The back of an outdoor air-conditioner is an open coil with soft fins, and this guard keeps knocks off it. Use x right from the cabinet's middle, as seen from the front, and z up from the ground, in mm.

- It lies against the cabinet's rear face; the fins start 11 further in.
- Fixings: M4 screws at x = -362 and x = 185, each at z = 120 and 440, into steel.
- Stay between z = 42 and z = 520, clear of the floor pan's rim and the top cover.
- The coil draws its air through here, so leave the area as open as possible.
- Near x = 88, z = 437 it carries the clip of an air temperature probe on its inner side, held by one 3.5 mm tapping screw. Sun and fingers must not reach the probe.
- Full sun, -15 to 60 °C.
- Yearly need: 200,000.

I mould this guard in ASA, which keeps its strength in sunlight. Bars 3 mm thick and 8 mm deep stand edge-on to the air. They form six by six cells of 85 × 75 mm, so about 93 % of a cell's pitch is open. A flat strap, 18 × 3 mm, runs down each end for the screws.

Plastic grows more than the steel behind it. Over the 547 mm between the screw rows, 40 K of warming adds about 2 mm. The left holes are therefore slots 9 mm long, which let a 4 mm screw shift 2.5 mm each way. The right holes are round and fix the position.

The probe's boss, 9 mm across, sits on a crossing of two bars, where it is best backed. Round it a closed field, 88 × 117 mm and 3 mm thick, shades the probe and shuts fingers out. It costs about one and a half cells of air.

The part in FreeCAD (millimetres):

```python
"""Rear guard. A lattice between two straps, with a boss for the air sensor's clip, and a shield that keeps fingers and sun off the sensor and its lead"""

import math

import FreeCAD as App
import Part
from FreeCAD import Vector

D = 290
T = 0.8
ABOVE_PAN = 46
BACK = D - T  # the cabinet's rear face; y runs back from the cabinet's front
MID_Z = (120, 440)  # screw rows
GUARD_X, GUARD_Z, GUARD_T, GUARD_DEPTH, GUARD_STRAP, GUARD_CELLS = (-372, 195), (ABOVE_PAN, 516), 3, 8, 18, 6
DRAFT = 1  # mouldings
PARTITION_X = 170
PLATE_SCREW = 15
PLATE_SCREW_X = PARTITION_X + PLATE_SCREW
CLEAR = 5
SMALL_PILOT = 2.8

GUARD = Vector(sum(GUARD_X) / 2, 0, sum(GUARD_Z) / 2)
GUARD_L, GUARD_H = GUARD_X[1] - GUARD_X[0], GUARD_Z[1] - GUARD_Z[0]
GUARD_PITCH = (GUARD_L - 2 * GUARD_STRAP - GUARD_T) / GUARD_CELLS, (GUARD_H - GUARD_T) / GUARD_CELLS
SENSOR_BOSS = GUARD + Vector(2 * GUARD_PITCH[0], BACK, 2 * GUARD_PITCH[1])

REARWARD = Vector(0, 1, 0)
lattice = GUARD_L - 2 * GUARD_STRAP


def drafted_rect(x, z, length, height, depth):
    """Block on the cabinet's rear face, centred on x and z, narrowing rearward"""
    inset = depth * math.tan(math.radians(DRAFT))
    x1, x2 = x - length / 2, x + length / 2
    z1, z2 = z - height / 2, z + height / 2
    return Part.makeWedge(
        x1, BACK, z1, z1 + inset, x1 + inset,
        x2, BACK + depth, z2, z2 - inset, x2 - inset,
    )


def rounded_rect(length, height, radius, y):
    """Wire centred on the y axis"""
    cx, cz = length / 2 - radius, height / 2 - radius
    corners = []
    for i, (x, z) in enumerate([(cx, cz), (-cx, cz), (-cx, -cz), (cx, -cz)]):
        angles = [math.radians(90 * i + a) for a in (0, 45, 90)]
        corners.append([Vector(x + radius * math.cos(a), y, z + radius * math.sin(a)) for a in angles])
    edges = []
    for i in range(4):
        edges.append(Part.Arc(*corners[i]).toShape())
        edges.append(Part.makeLine(corners[i][2], corners[(i + 1) % 4][0]))
    return Part.Wire(edges)


def drafted_rounded_rect(length, height, radius, depth, draft):
    """Block on the cabinet's rear face, centred on the y axis; a positive draft narrows it rearward"""
    inset = depth * math.tan(math.radians(draft))
    near = rounded_rect(length, height, radius, BACK)
    far = rounded_rect(length - 2 * inset, height - 2 * inset, radius - inset, BACK + depth)
    return Part.makeLoft([near, far], True, True)


# lattice
cell = drafted_rounded_rect(GUARD_PITCH[0] - GUARD_T, GUARD_PITCH[1] - GUARD_T, 2, GUARD_DEPTH, -DRAFT)
openings = []
for i in range(GUARD_CELLS):
    for j in range(GUARD_CELLS):
        x = (i - (GUARD_CELLS - 1) / 2) * GUARD_PITCH[0]
        z = (j - (GUARD_CELLS - 1) / 2) * GUARD_PITCH[1]
        openings.append(cell.translated(GUARD + Vector(x, 0, z)))
boss = Part.makeCone(
    4.5, 4.5 - GUARD_DEPTH * math.tan(math.radians(DRAFT)), GUARD_DEPTH, SENSOR_BOSS, REARWARD
)
guard = drafted_rect(GUARD.x, GUARD.z, lattice, GUARD_H, GUARD_DEPTH).cut(openings).fuse(boss)

# straps and shield
outline = drafted_rounded_rect(GUARD_L, GUARD_H - 1, 6, GUARD_T, DRAFT).translated(GUARD)
straps = outline.cut(
    Part.makeBox(
        lattice - 1, GUARD_T, GUARD_H, Vector(GUARD.x - (lattice - 1) / 2, BACK, GUARD_Z[0])
    )
)
shield = drafted_rect(
    SENSOR_BOSS.x, SENSOR_BOSS.z + GUARD_PITCH[1] / 4, GUARD_PITCH[0], 1.5 * GUARD_PITCH[1], GUARD_T
)
guard = guard.fuse(straps).fuse(shield).removeSplitter()

# screw holes
slots = []  # slots let the plastic grow in the sun
holes = []
for z in MID_Z:
    x1, x2 = GUARD_X[0] + 10 - 2, GUARD_X[0] + 10 + 2
    r = CLEAR / 2
    a, b = Vector(x1, BACK, z - r), Vector(x2, BACK, z - r)
    c, d = Vector(x2, BACK, z + r), Vector(x1, BACK, z + r)
    slot = Part.Wire([
        Part.makeLine(a, b),
        Part.Arc(b, Vector(x2 + r, BACK, z), c).toShape(),
        Part.makeLine(c, d),
        Part.Arc(d, Vector(x1 - r, BACK, z), a).toShape(),
    ])
    slots.append(Part.Face(slot).extrude(REARWARD * GUARD_DEPTH))
    holes.append(Part.makeCylinder(CLEAR / 2, GUARD_DEPTH, Vector(PLATE_SCREW_X, BACK, z), REARWARD))
pilot = Part.makeCylinder(SMALL_PILOT / 2, GUARD_DEPTH, SENSOR_BOSS, REARWARD)
guard = guard.cut(slots + holes + [pilot])

result = guard.removeSplitter()
Part.show(result)
```
